Hold a ball bearing's outer ring in its plate, and keep gear grease away from the motor behind it. The cap goes into three joint drives of each robot, so we need 3,000 a year.

Take the bearing's face, which is flush with the floor of the plate's recess, as zero, and measure toward the gear. The bearing is Ø37 outside, on a Ø25 shaft. The recess is Ø52 and 2.3 mm deep, with four M2.5 threads on Ø45. A snap ring of Ø28 turns with the shaft and takes up the first 1.3 mm. The wave generator turns at 7.5 mm. The seal is a standard 25 × 33 × 4 mm.

The shaft reaches 3,600 rpm, in grease.

Snap ring, seal and wave generator share 7.5 mm of length, so the cap is 6 mm thick and every layer has a task.

The first 2 mm is a floor bored to Ø31.6. It overlaps the bearing's outer ring by 2.7 mm and leaves 1.8 mm round the snap ring, which turns inside it. The next 4 mm is the Ø33 seat for the seal, flush with the cap's face. That leaves 1.5 mm to the wave generator.

Four counterbores, also 4 mm deep, sink the M2.5 heads well below the face, where nothing can touch them.

It is turned from 6061 bar, then drilled. The outside is Ø51.91, an easy fit in the recess: the cap centres only a flexible seal lip, so it doesn't need the bearing's accuracy. Grease could creep through that fit and along the screws, whose threads run through the plate. So the cap is set in sealant, kept clear of the bearing, and the screws have a sealing patch.

The model, in build123d:

```python
"""Bearing cap large. It holds the locating bearing's outer ring on the front plate's shoulder, and carries the shaft seal.
Z is 0 at the bearing's face and points away from the gear, so the cap lies below 0."""

import math
from build123d import *

class Sizes:
    """A named set of sizes."""

    def __init__(self, **sizes):
        self.__dict__.update(sizes)


EDGE = 0.4
WIDE_PLAY = 0.09
CLEAR = {2.5: 2.9, 3: 3.4, 4: 4.5, 5: 5.5, 6: 6.6, 8: 9}
LARGE = Sizes(name="large", shaft=25, bore=20, seat=30, tube=18, bearing="6805", race=28.8, bearing_d=37, bearing_w=7, lip_d=33, lip_w=4,
              flange=7, rear_wall=10, brake_d=60, brake_l=18, brake_circle=52, code_d=34, pole=1.5, board_d=78, post_circle=70, post=25, bush=4, bundle=7,
              flat=0.6, circlip=1.2, groove=22.9, land=1.7, nose=22, nose_seal=4, spigot=3, cap_d=52, cap_circle=45)
CAP_FLOOR = 2


def polar(d, angle):
    return d / 2 * math.cos(math.radians(angle)), d / 2 * math.sin(math.radians(angle))


def circle_of(d, count, start=None):
    """A bolt circle; unless told otherwise it straddles the X axis."""
    return [polar(d, (180 / count if start is None else start) + 360 * k / count) for k in range(count)]


def stepped(outside, bore=None, edge=EDGE):
    """A solid of revolution about Z with its corners chamfered. Outside and bore are each a starting height,
    then steps (diameter, up to) or cones (from diameter, to diameter, up to)."""
    def line(z, *steps):
        points = []
        for *d, to in steps:
            points += [Vector(d[0] / 2, z), Vector(d[-1] / 2, to)]
            z = to
        return points

    ring = line(*outside) + line(*(bore or [outside[0], (0, outside[-1][-1])]))[::-1]
    ring = [p for p, q in zip(ring, ring[1:] + ring[:1]) if (p - q).length > 1e-6]
    corners = []
    for a, p, b in zip(ring[-1:] + ring, ring, ring[1:] + ring[:1]):
        back, on = (a - p).normalized(), (b - p).normalized()
        sharp = edge and p.X > 0 and on.cross(back).Z > 0.99 and min((a - p).length, (b - p).length) > 2.2 * edge
        corners += [p + back * edge, p + on * edge] if sharp else [p]
    with BuildPart() as part:
        with BuildSketch(Plane.XZ):
            Polygon(*corners, align=None)
        revolve(axis=Axis.Z)
    return part.part


def pins(d, points, z0, z1, at=Location()):
    return [at * Solid.make_cylinder(d / 2, abs(z1 - z0), Plane((x, y, min(z0, z1)))) for x, y in points]


def drill(d, points, z0, z1, at=Location()):
    add(pins(d, points, z0, z1, at), mode=Mode.SUBTRACT)


def cap_points(c):
    return circle_of(c.cap_circle, 4)


c = LARGE

face = -CAP_FLOOR - c.lip_w
with BuildPart() as part:
    add(stepped([face, (c.cap_d - WIDE_PLAY, 0)], [face, (c.lip_d, -CAP_FLOOR), (c.lip_d - 1.4, 0)], 0.3))
    drill(CLEAR[2.5], cap_points(c), face, 0)
    drill(5, cap_points(c), face, -CAP_FLOOR)

result = part.part
```
